This part closes one side of a tiny camera and carries that side's pitch bearing. Datum: the camera's centre; x outward along the pitch axis, y toward the back.

The housing ends at x 8: 19 mm square outside, with a pocket 16.4 mm square and corners of 3.3. Two M1.6 screws come through its back wall at x 5.8, z ±3.5. Electronics fill the pocket's front half, up to y 0 and out to x 6.8.

A fixed ear stands at x 16.5. From it a 3 mm pin, 6 long, reaches in on the axis to x 13. A 1.5 mm stop pin, 5.5 mm behind the axis, reaches to x 13.5. The camera turns 120° each way from level and should stop about 3° later.

The axis pin is bonded in the ear, yet the camera must come out for repair. For that it first shifts 0.8 mm toward this ear, as the pitch motor on its far side is centred in another ear by a pilot of that length. It weighs 20 g, or 2 N in a landing. 2,000 a year.

Bearing seat and housing fit must share one axis, so the cap is a single piece of milled 6061. A spigot 16.3 mm square and 0.8 deep centres it in the pocket. Behind the electronics a lug reaches 4.2 mm in and holds the threads for the two screws.

Outside, a barrel 18 mm across ends at x 15.3, 1.2 mm from the ear. It takes a 683 bearing (3 x 7 x 3 mm), bonded in a 7.04 mm seat. Behind the bearing the bore goes on at 5.5 mm, 6.5 deep in all. The 6 mm axis pin can be warmed and pushed right into it; once the stop pin is drawn out and the pitch motor unscrewed from its ear, the camera is free.

The stop pin runs in a curved groove round the bearing, 2 mm wide and 2.2 deep. It spans 241° between end centres; with the pin's play that stops the camera at about 123° each way.

CAD program (CadQuery, mm):

```python
"""Camera cap. Closes the camera, and carries the idler bearing in a barrel as thick as the pitch motor. To free the camera, the warmed pin is pushed on into the barrel. The origin is the camera's centre, but outward is -x here."""

import math

import cadquery as cq

SIDES = (1, -1)
PITCH_UP = 120
PITCH_DOWN = 120
OVERRUN = 3
GM_D = 18
CAMERA_W = 19
CAMERA_WALL = 1.3
CAP_T = 1.5
CAP_SCREW = (-5.8, 3.5)
IDLER_IN = 16.5
IDLER_GAP = 1.2
PITCH_STOP_D = 1.5
PITCH_STOP_R = 5.5
IDLER_SEAT = 7.04


def plate(start, end, y0, y1, width):
    """A block from start to end along x, centred in z."""
    return cq.Workplane("XY", origin=(start, y0, 0)).box(end - start, y1 - y0, width, centered=(False, False, True))


def arc_slot(radius, middle, sweep, width):
    """The outline of a round-ended slot along an arc, on the barrel's end."""
    first, last = middle - sweep / 2, middle + sweep / 2

    def at(r, angle, along=0):
        a = math.radians(angle)
        return (r * math.cos(a) - along * math.sin(a), r * math.sin(a) + along * math.cos(a))

    inner, outer = radius - width / 2, radius + width / 2
    return (
        cq.Workplane("YZ", origin=(BARREL_END, 0, 0))
        .moveTo(*at(outer, first))
        .threePointArc(at(outer, middle), at(outer, last))
        .threePointArc(at(radius, last, width / 2), at(inner, last))
        .threePointArc(at(inner, middle), at(inner, first))
        .threePointArc(at(radius, first, -width / 2), at(outer, first))
        .close()
    )


CAMERA_HALF, CAMERA_ROOM, CAMERA_CORNER = CAMERA_W / 2, CAMERA_W / 2 - CAMERA_WALL, 3.3
CAP_SCREWS = [(CAP_SCREW[0], side * CAP_SCREW[1]) for side in SIDES]

BARREL_END, CAP_SPIGOT, CAP_LUG, CAP_BORE, IDLER_W, PITCH_GROOVE = IDLER_GAP - IDLER_IN, 0.8, 4.2, (5.5, 6.5), 3, 2.2

face, fit = CAP_T - CAMERA_HALF, CAMERA_ROOM - 0.05

cap = plate(-CAMERA_HALF, face, -CAMERA_HALF, CAMERA_HALF, CAMERA_W).edges("|X").fillet(3)
spigot = plate(face, face + CAP_SPIGOT, -fit, fit, 2 * fit).edges("|X").fillet(CAMERA_CORNER)
lug = (
    plate(face, face + CAP_LUG, 3, fit, 2 * fit)
    .edges("|X and <Y").fillet(1)
    .edges("|X and >Y").fillet(CAMERA_CORNER)
)
barrel_end = cq.Workplane("YZ", origin=(BARREL_END, 0, 0))
barrel = barrel_end.circle(GM_D / 2).extrude(-CAMERA_HALF - BARREL_END)
cap = cap.union(spigot).union(lug).union(barrel)

cap = cap.cut(barrel_end.circle(IDLER_SEAT / 2).extrude(IDLER_W))
cap = cap.cut(barrel_end.circle(CAP_BORE[0] / 2).extrude(CAP_BORE[1]))

sweep = PITCH_UP + PITCH_DOWN + 2 * OVERRUN - 5
groove = arc_slot(PITCH_STOP_R, (PITCH_UP - PITCH_DOWN) / 2, sweep, PITCH_STOP_D + 0.5).extrude(PITCH_GROOVE)
cap = cap.cut(groove)  # its ends stop the pitch

screws = cq.Workplane("XZ", origin=(0, fit, 0)).pushPoints(CAP_SCREWS).circle(1.6 / 2).extrude(fit - 3)
result = cap.cut(screws)
```
